- Body of a small optical encoder; holds its bearings, light source and board in line, closed against dust.
- Depths run from the hub end, which sits on a flat spring by two M2 screws on a 23 mm circle, one of them in line with the emitter.
- Bearings: two, 19 mm outside and 5 wide, at 1 to 6 and 12 to 17, bonded in place. A 20 N spring lies between them. A clip of 16 mm turns in front of the first.
- Glass disc: 37 mm across, at 19.5 to 20.5.
- Board: 52 mm round, its face at 22.4, four M2 screws on a 46 mm circle, at 45° to the emitter. The shaft's 11.8 mm end stands in its 13 mm middle hole.
- Emitter: 4.7 mm can, 6 long, with a 5.4 mm rim. It shines rearward through the disc, 16.5 mm from the axis, and is fitted from the hub's side.
- Two M3 screws with 7 mm washers on a 60 mm circle are reached past the housing.
- 3,000 a year.

Nearly everything here is round and coaxial, so the housing is turned from 6061 bar, then drilled and tapped.

It is a cup on a narrower hub. The outside is 52 mm, because the washers on the 60 mm circle leave 53 mm free. The disc's room is 41 mm across, 2 mm clear of the glass all round. The 5.5 mm rim that remains carries the M2 threads, and the board itself closes the cup, all but a 0.6 mm gap round the shaft. So the cup alone is not dust-tight, as it needs to be: it relies on the motor's gasketed rear cover, and the gap must be kept clean while that cover is off. To close it, an 18 mm round of polyimide tape must go over the board's hole once the screw inside the shaft is tight. The shaft ends at 23 and the back of the 1.6 mm board lies at 24, so the shaft turns 1 mm clear of the tape.

One 19.02 mm bore takes both bearings, so they share an axis; the 0.02 mm is for the bond. A lip 1 mm thick with a 17 mm opening ends the bore and lets the clip turn freely.

The hub is 27 mm across. That leaves 1 mm of metal on each side of its M2 threads, and room beside it for the emitter's rim. The emitter's 4.8 mm hole runs through the cup's 5 mm floor, so the can looks out 1 mm into the room, 1.5 mm short of the disc.

The model, in FreeCAD:

```python
"""Encoder housing. A cup that the board closes, all but a gap round the shaft.

The hub's end lies at z = 0 and depths run toward -Z. Constants that end in _Z are measured from the motor's mounting face.
"""

import math

import FreeCAD as App
import Part
from FreeCAD import Vector

PITCH = {2: 0.4, 3: 0.5, 4: 0.7, 5: 0.8, 6: 1.0}  # ISO metric coarse
DRILL_POINT = 140
GASKET_GAP = 0.8
FLANGE_T = 14
PAD_H = 2
FRAME_L = 92
FRAME_Z = -FLANGE_T - PAD_H
BRACKET_Z = FRAME_Z - FRAME_L
PLATE_T = 5
BOSS_L = 11
BOSS_Z = BRACKET_Z - PLATE_T - BOSS_L
COVER_SUNK = 1
COVER_Z = BOSS_Z + COVER_SUNK
BRACKET_FLOOR_Z = COVER_Z + GASKET_GAP
ENCODER_BEARING = (10, 19, 5, 12.9)  # 6800
ENCODER_SEAT_PLAY = 0.02
MOUNT_T = 0.3
HUB_PCD = 23
HUB_THREAD = 4.5
ENCODER_D, ENCODER_T, ENCODER_HUB_D, ENCODER_LIP_D, ENCODER_LIP_T, DISC_ROOM_D = 52, 5, 27, 17, 1, 41
PRELOAD_H = 6
TABLE_RISE = 2.5
DISC_T = 1
TRACK_R = 16.5
DETECTOR_H = 0.9
READ_GAP = 1
EMITTER_HOLE_D = 4.8
BOARD_PCD = 46
BOARD_SCREWS = 4
BOARD_THREAD = 5
ENCODER_Z = BRACKET_FLOOR_Z - MOUNT_T
BEARING_STACK = 2 * ENCODER_BEARING[2] + PRELOAD_H
ENCODER_FACE_Z = ENCODER_Z - ENCODER_LIP_T - BEARING_STACK
DISC_Z = ENCODER_FACE_Z - TABLE_RISE
BOARD_Z = DISC_Z - DISC_T - READ_GAP - DETECTOR_H


def polar(radius, degrees):
    return radius * math.cos(math.radians(degrees)), radius * math.sin(math.radians(degrees))


def circle_of(pcd, count, start=0):
    return [polar(pcd / 2, start + 360 * k / count) for k in range(count)]


def slope(degrees):
    return math.tan(math.radians(degrees))


HUB_HOLES = circle_of(HUB_PCD, 2, 90)
BOARD_HOLES = circle_of(BOARD_PCD, BOARD_SCREWS, 45)


def half_section(points):
    """A half section for revolving about Z, from (radius, z)."""
    corners = [Vector(r, 0, z) for r, z in points]
    return Part.Face(Part.makePolygon(corners + corners[:1]))


def drill_depth(size, thread):
    """Full-diameter depth of the tapping hole under a thread of that depth."""
    return thread + 2 * PITCH[size]


def blind_thread(size, thread):
    """A tapped blind hole from z = 0 downward, with its tapping hole and the drill's point."""
    core, deep = (size - PITCH[size]) / 2, drill_depth(size, thread)
    section = half_section([(0, 0), (size / 2, 0), (size / 2, -thread), (core, -thread), (core, -deep),
                            (0, -deep - core / slope(DRILL_POINT / 2))])
    return section.revolve(Vector(0, 0, 0), Vector(0, 0, 1), 360)


def rearward(z):
    """The placement at z whose normal is -Z; its own y runs along +Y."""
    return App.Placement(Vector(0, 0, z), App.Rotation(Vector(0, 1, 0), 180))


def housing_front():
    """Outline from the hub's end, in which the housing's origin lies, to the rim."""
    hub, back = ENCODER_HUB_D / 2, ENCODER_FACE_Z + ENCODER_T - ENCODER_Z
    return [(hub - 0.3, 0), (hub, -0.3), (hub, back), (ENCODER_D / 2, back)]


def housing_bore():
    """Outline from the board's seat through the disc's room and the bearing seat."""
    room, seat, top, floor = DISC_ROOM_D / 2, (ENCODER_BEARING[1] + ENCODER_SEAT_PLAY) / 2, BOARD_Z - ENCODER_Z, ENCODER_FACE_Z - ENCODER_Z
    return [(room + 0.3, top), (room, top + 0.3), (room, floor), (seat + 0.3, floor), (seat, floor + 0.3), (seat, -ENCODER_LIP_T),
            (ENCODER_LIP_D / 2, -ENCODER_LIP_T), (ENCODER_LIP_D / 2, 0)]


top = BOARD_Z - ENCODER_Z
section = half_section([*housing_front(), (ENCODER_D / 2, top), *housing_bore()])
housing = section.revolve(Vector(0, 0, 0), Vector(0, 0, 1), 360)

holes = [Part.makeCylinder(EMITTER_HOLE_D / 2, -top, Vector(0, TRACK_R, top))]
for x, y in HUB_HOLES:
    holes.append(blind_thread(2, HUB_THREAD).translated(Vector(x, y, 0)))
for x, y in BOARD_HOLES:
    place = rearward(top) * App.Placement(Vector(x, y, 0), App.Rotation())
    holes.append(blind_thread(2, BOARD_THREAD).transformed(place.toMatrix()))
housing = housing.cut(holes)

result = housing
Part.show(result)
```
